A radiator valve shuts when a soft face lands on a raised brass seat. Design the soft part. Heights are from the floor of the brass cup that holds it.

- Cup: 2.5 mm deep, 12 mm wide at the floor and for the first 0.3 mm above it, then narrowing evenly to 11.5 mm at the mouth. A 2.5 mm hole in the middle of the floor holds the foot of the pin; no water may creep through it.
- Seat: crest from 9.3 to 10.1 mm in diameter around a 9 mm bore. The sealing face must lie level with the cup's mouth.

The seat presses with up to 187 N, when the cap is forced down by hand without water pressure. In normal use it has to seal against 0.6 bar with a few newtons. It sits in treated heating water at 110 °C and 10 bar, may stay shut all summer, and must let go of the seat afterwards. Quantity: 300,000 a year.

EPDM stands hot treated water, so the disc is EPDM, pressed and vulcanised straight into the primed cup. It takes the cup's undercut shape, 12 mm at the back and 11.5 mm at the face, and is held by both bond and shape. A loose disc could stay behind on the seat after a summer shut.

The rubber runs unbroken across the hole in the cup's floor, which closes the way along the pin.

The face is flat and level with the brass rim wherever the crest lands, with 0.7 mm of rubber outside the crest. The full 2.5 mm of thickness lies behind it, so the crest can bite without reaching metal. In the middle a small nose, tapering from 4 to 2.8 mm, stands 0.6 mm proud and dips into the seat bore.

The model, in FreeCAD:

```python
"""Sealing disc, face down. The cup's floor is at Z = -2.5; Z = 0 is the back of the cup, on the pin's side."""

import FreeCAD as App
import Part
from FreeCAD import Vector

BUSH_T = 2.5
DISC_D = 11.5
DISC_BACK_D = 12
DISC_T = 2.5
DISC_NOSE_D = 4
DISC_NOSE_L = 0.6
FACE_Z = -BUSH_T - DISC_T  # the sealing face, level with the cup's mouth

profile = Part.makePolygon([
    Vector(0, 0, FACE_Z - DISC_NOSE_L),
    Vector(DISC_NOSE_D / 2 - DISC_NOSE_L, 0, FACE_Z - DISC_NOSE_L),
    Vector(DISC_NOSE_D / 2, 0, FACE_Z),
    Vector(DISC_D / 2, 0, FACE_Z),
    Vector(DISC_BACK_D / 2, 0, -BUSH_T - 0.3),
    Vector(DISC_BACK_D / 2, 0, -BUSH_T),
    Vector(0, 0, -BUSH_T),
    Vector(0, 0, FACE_Z - DISC_NOSE_L),
])
disc = Part.Face(profile).revolve(Vector(0, 0, 0), Vector(0, 0, 1), 360)

result = disc
Part.show(result)
```
